An arm carries a robot's rear castor from a swinging beam: it lies on the beam's top, held by four M6 screws from below on a 16 mm square, and the castor's 60 mm plate hangs under it in the same plane, on four M6 screws in a 45 mm square, centred 56 mm further back and 82 mm further inward. The beam's pivot lies 40 mm ahead of the first square's centre; after a swing of about 4° the arm's top must meet a 20 mm rubber buffer, whose face hangs 19.4 mm above the plane, 34 mm behind the castor's centre. The castor brings 100 N, and up to 500 N over a sill, acting up to 20 mm off its centre; left and right sides together need 100 arms a year.

Both seats lie in one plane, so a flat plate is enough: 5052-H32, laser-cut, with its eight M6 holes drilled and tapped in a jig. The threads go right through and nothing is countersunk, so the same piece turned over serves the other side.

The thickness is 10 mm. It gives each screw a thread of more than one and a half diameters, and leaves 9.4 mm to the buffer, which 130 mm behind the pivot is 4.1° of swing.

The outline runs slantwise from a 32 mm wide pad to a broad end over the castor's plate, and on under the buffer. The weak spot is the neck at the two inner screws, about 38 mm wide less two 6 mm holes. There 500 N × 94 mm on 26 × 10²/6 mm³ gives about 110 MPa in bending, against a yield of 193. A 15 mm radius eases the inner corner.

The part in OpenSCAD (millimetres):

```openscad
// Castor arm. Reaches from the rocker's beam to the rear castor, and on under its buffer. Drawn for the right side; on the left it is turned over. x runs back from 100 ahead of the beam's pivot, y outward from the robot's middle, and z up from the plane of both seats.

$fn = 96;
eps = 0.01;

ROCKER_Y = 224;
BEAM_T = 32;
ARM_T = 10;
ARM_PAD = 60;
ARM_SCREW_X = 140;
ARM_SCREW_PITCH = 16;
ARM_EDGE = 8;
ARM_NECK = [20, 26];
BUFFER_D = 20;
ARM_BUFFER_X = 230;
CASTOR_X = 196;
CASTOR_Y = 158;
CASTOR_HOLES = 45;
SIDES = [-1, 1];

function grid(w, h, x = 0, y = 0) =
    [for (i = SIDES, k = SIDES) [x + i * w / 2, y + k * h / 2]];

BEAM_MID = ROCKER_Y + BEAM_T / 2;
ARM_SCREWS = grid(ARM_SCREW_PITCH, ARM_SCREW_PITCH, ARM_SCREW_X, BEAM_MID);
ARM_HOLES = concat(ARM_SCREWS, grid(CASTOR_HOLES, CASTOR_HOLES, CASTOR_X, CASTOR_Y));

module rods(points, d, z0, z1) {
    for (p = points)
        translate([p[0], p[1], z0])
            cylinder(d = d, h = z1 - z0);
}

function unit(v) = v / norm(v);

// Points of the arc of radius r that rounds corner p between its neighbours a and b
function arc(a, p, b, r, steps = 24) =
    let (
        u = unit(a - p),
        v = unit(b - p),
        half_angle = acos(u * v) / 2,
        centre = p + unit(u + v) * r / sin(half_angle),
        from = p + u * r / tan(half_angle) - centre,
        start = atan2(from[1], from[0]),
        turn = sign(u[1] * v[0] - u[0] * v[1]) * (180 - 2 * half_angle)
    )
    [for (i = [0 : steps]) let (t = start + turn * i / steps) centre + r * [cos(t), sin(t)]];

// Polygon with corners given as [x, y, radius]
module rounded_polygon(corners) {
    n = len(corners);
    xy = [for (c = corners) [c[0], c[1]]];
    polygon([
        for (i = [0 : n - 1])
            each arc(xy[(i + n - 1) % n], xy[i], xy[(i + 1) % n], corners[i][2])
    ]);
}

outer = ROCKER_Y + BEAM_T;
heel = ARM_SCREW_X - ARM_SCREW_PITCH / 2 - ARM_EDGE;
half = ARM_PAD / 2;
tail = ARM_BUFFER_X + BUFFER_D / 2 + 5;
toe = 2 * ARM_SCREW_X - heel;
corners = [
    [heel, outer, 6],
    [toe, outer, 6],
    [toe, outer - ARM_NECK[0], 15],
    [tail, CASTOR_Y + BUFFER_D, 10],
    [tail, CASTOR_Y - half, 15],
    [CASTOR_X - half, CASTOR_Y - half, 6],
    [heel, outer - ARM_NECK[1], 6]
];

difference() {
    linear_extrude(height = ARM_T)
        rounded_polygon(corners);
    rods(ARM_HOLES, 6, -eps, ARM_T + eps);
}
```
